The hand control of a welding positioner hangs on the machine's side when not in use. Design the peg it hangs on; we need 120 a year.

Measure from the front of the hook plate:

- The plate is 4 mm thick, with a reamed 6 mm hole, countersunk to 10 mm at the back. It lies flat on the wall, so nothing may protrude behind.
- The control's hanger is a 2 mm sheet with a 13 mm hole. It hangs between 1 and 3 mm in front of the plate.

The operator wears thick gloves and often looks elsewhere, so the hanger must find its way on, and must not slide off when bumped. Lifting it about 3 mm should free it. Someone may lean on the control with 500 N. The coating of a painted peg would soon wear away.

Gloves and wear point to a smooth, uncoated peg with a guiding tip, so I turn it from 304 stainless bar.

The hanger rests on a neck 7 mm in diameter and 4 mm long, which gives the 2 mm sheet 1 mm of play on each side. In front is an 11 mm head. With the hanger down, the head stands 2 mm above the top of its hole and holds it against bumps. Raised 3 mm, the 13 mm hole is central and passes over the head.

From the head a cone tapers to 4 mm over 7 mm, so the hole can be found several millimetres off centre.

A 5.95 mm spigot, 4 mm long, fits the plate's hole and ends flush; its weld fills the countersink. With 500 N acting 2 mm in front of the plate, the spigot bends with 1,000 / 20.7 = 48 MPa.

The cone is turned in a second chucking.

The model, in build123d:

```python
"""Peg. Its cone leads the hanger on."""

from build123d import *

HOOK_T = 4
PEG_D = 7
PEG_NECK = 6
PEG_HEAD = 11
PEG_HEAD_L = 1
PEG_TIP, PEG_CONE_L = 4, 7


def outline(points, radius=0, plane=Plane.XY):
    with BuildSketch(plane) as shape:
        with BuildLine():
            Polyline(*points, close=True)
        make_face()
        if radius:
            fillet(shape.vertices(), radius)
    return shape.sketch


def turned(profile, mode=Mode.ADD):
    """Revolves a list of (radius, z) about z."""
    revolve(outline(profile, plane=Plane.XZ), Axis.Z, mode=mode)


def solid_of(profile):
    turned([(0, profile[0][1]), *profile, (0, profile[-1][1])])


PEG_SLIP, PEG_NECK_L = PEG_NECK - 0.05, 4
PEG = [(PEG_SLIP / 2 - 0.4, -HOOK_T), (PEG_SLIP / 2, 0.4 - HOOK_T), (PEG_SLIP / 2, 0), (PEG_D / 2, 0), (PEG_D / 2, PEG_NECK_L), (PEG_HEAD / 2, PEG_NECK_L), (PEG_HEAD / 2, PEG_NECK_L + PEG_HEAD_L),
       (PEG_TIP / 2, PEG_NECK_L + PEG_HEAD_L + PEG_CONE_L)]

with BuildPart() as peg:
    solid_of(PEG)

result = peg.part
```
